If a robot's elbow overruns, a steel dog runs to the end of a groove in the elbow casting. A piece at each end of that groove must take the blow.

- Groove: 28 mm wide, 20 mm deep, with a round end. The centre of that end is the datum.
- Dog: 24 mm across, 19 mm into the groove. At first touch its axis is 28 mm from the datum.
- Energy: 400 J, absorbed within 6 mm of further travel.
- The groove's end, cast A356, may be pressed with no more than 180 MPa.
- It is changed through a 36 mm hole.
- The groove faces a 3 mm gap that is open to splashes and dust. 2,000 a year.

Two limits frame the force. 400 J over 6 mm needs at least 67 kN. The groove's end offers 28 × 20 mm, so 180 MPa allows 100 kN. The force climbs as the piece gives way, so the mean must lie well below that. I aim at 69 kN, which stops the dog in 5.8 mm and presses the casting with 123 MPa on average.

A spring would throw the arm back, so the piece is meant to crush. It has a half-round foot that fills the groove's end with 0.05 mm to spare, and a neck 9 mm wide and 20 mm deep. It is glued in, with a glue that stands water, as nothing else keeps it from sliding along the groove to the dog. In 6061-T6 the neck yields at 180 mm² × 276 MPa = 50 kN. As it thickens and hardens I expect a mean of about 69 kN, to be tested. It is 16 mm long, so 5.8 mm is 36% of it. Radii of 4.5 mm lead into the foot, and a hollow end fits the dog.

The end of the stroke sets the neck's width. A neck 11 mm wide would stop the dog in 5 mm, but by then it would have thickened to 220 × 16/11 = 320 mm² and hardened to some 340 MPa, and would push with 109 kN: 194 MPa, where 180 MPa is allowed. At 9 mm it takes the 400 J in about 5.8 mm, has then thickened to 180 × 16/10.2 = 282 mm² and ends near 96 kN, or 171 MPa. Both limits are close, so the test must record the force over the whole stroke.

It is milled round from a sawn block and faced to height. At 31 × 28 mm it passes the hole.

The model, in FreeCAD:

```python
"""J3 crush pad."""

import math
import FreeCAD as App
import Part
from FreeCAD import Vector

DOG_NOSE = 24
STOP_GROOVE = 28
STOP_GROOVE_DEPTH = 20
CRUSH_NECK = (16, 9)  # length, width; a wider one presses the casting too hard at the end of its stroke
PAD_REACH = CRUSH_NECK[0] + DOG_NOSE / 2  # from the middle of a pad's round foot to that of the dog


def line(a, b):
    return Part.LineSegment(a, b).toShape()


def arc(a, middle, b):
    return Part.Arc(a, middle, b).toShape()


def make_j3_crush_pad():
    foot = STOP_GROOVE / 2 - 0.05
    side = CRUSH_NECK[1] / 2
    fillet = 4.5
    bend = fillet * (1 - math.sqrt(0.5))
    tip = PAD_REACH - math.sqrt((DOG_NOSE / 2) ** 2 - side ** 2)

    tip_low, tip_high = Vector(tip, -side, 0), Vector(tip, side, 0)
    neck_low, neck_high = Vector(fillet, -side, 0), Vector(fillet, side, 0)
    root_low, root_high = Vector(0, -side - fillet, 0), Vector(0, side + fillet, 0)
    foot_low, foot_high = Vector(0, -foot, 0), Vector(0, foot, 0)

    plan = Part.Wire([
        arc(tip_low, Vector(CRUSH_NECK[0], 0, 0), tip_high),
        line(tip_high, neck_high),
        arc(neck_high, Vector(bend, side + bend, 0), root_high),
        line(root_high, foot_high),
        arc(foot_high, Vector(-foot, 0, 0), foot_low),
        line(foot_low, root_low),
        arc(root_low, Vector(bend, -side - bend, 0), neck_low),
        line(neck_low, tip_low),
    ])
    return Part.Face(plan).extrude(Vector(0, 0, STOP_GROOVE_DEPTH))


result = make_j3_crush_pad()
Part.show(result)
```
